- Presses three latch balls inward in a push-on vacuum nozzle, and keeps them from falling out.
- Datum: a shoulder on the nozzle, 8.6 mm across; heights go up from it.
- Seat: neck 6.7 mm across up to 4.8 mm, then a ridge 7.2 mm across up to the nozzle's end at 5.5 mm.
- Balls: 2 mm, three at equal angles, centred at 1.5 mm. They stand 0.3 mm out of the neck when latched and 0.65 mm when the nozzle is pulled off.
- Force wanted: about 3 N on each ball.
- It must go on over the ridge by hand and stay there. Silicone grease is present.
- Needed: 400 a year, plus spares.

One elastic ring can serve all three balls, where separate springs would each need a seat and a cap. A plain sleeve does it, so I cut it from extruded nitrile tube, with no mould to pay for at 400 a year.

The free bore is 6.3 mm. On the 6.7 mm neck that is 6% of stretch, so the sleeve grips before the balls lift it further. The wall is 1.15 mm. With rubber of 90 Shore A I expect about 3 N on each ball; the first lengths will be tested for that.

It is 5.5 mm long and covers the neck and the ridge, which holds it from sliding off the end. The outside is 8.6 mm when free. Stretched on the neck it grows to about 8.9 mm, so it stands some 0.15 mm proud of the shoulder.

CAD program (OpenSCAD, mm):

```openscad
// Nozzle band. Sleeve of 90 Shore A rubber, stretched over the nozzle's neck: it presses each detent ball in with about 3 N.

$fn = 96;

band_d = 8.6;
band_l = 5.5;
nozzle_neck_d = 6.7;
band_stretch = 0.4;
eps = 0.01;

difference() {
    cylinder(d = band_d, h = band_l);
    translate([0, 0, -eps])
        cylinder(d = nozzle_neck_d - band_stretch, h = band_l + 2 * eps);
}
```
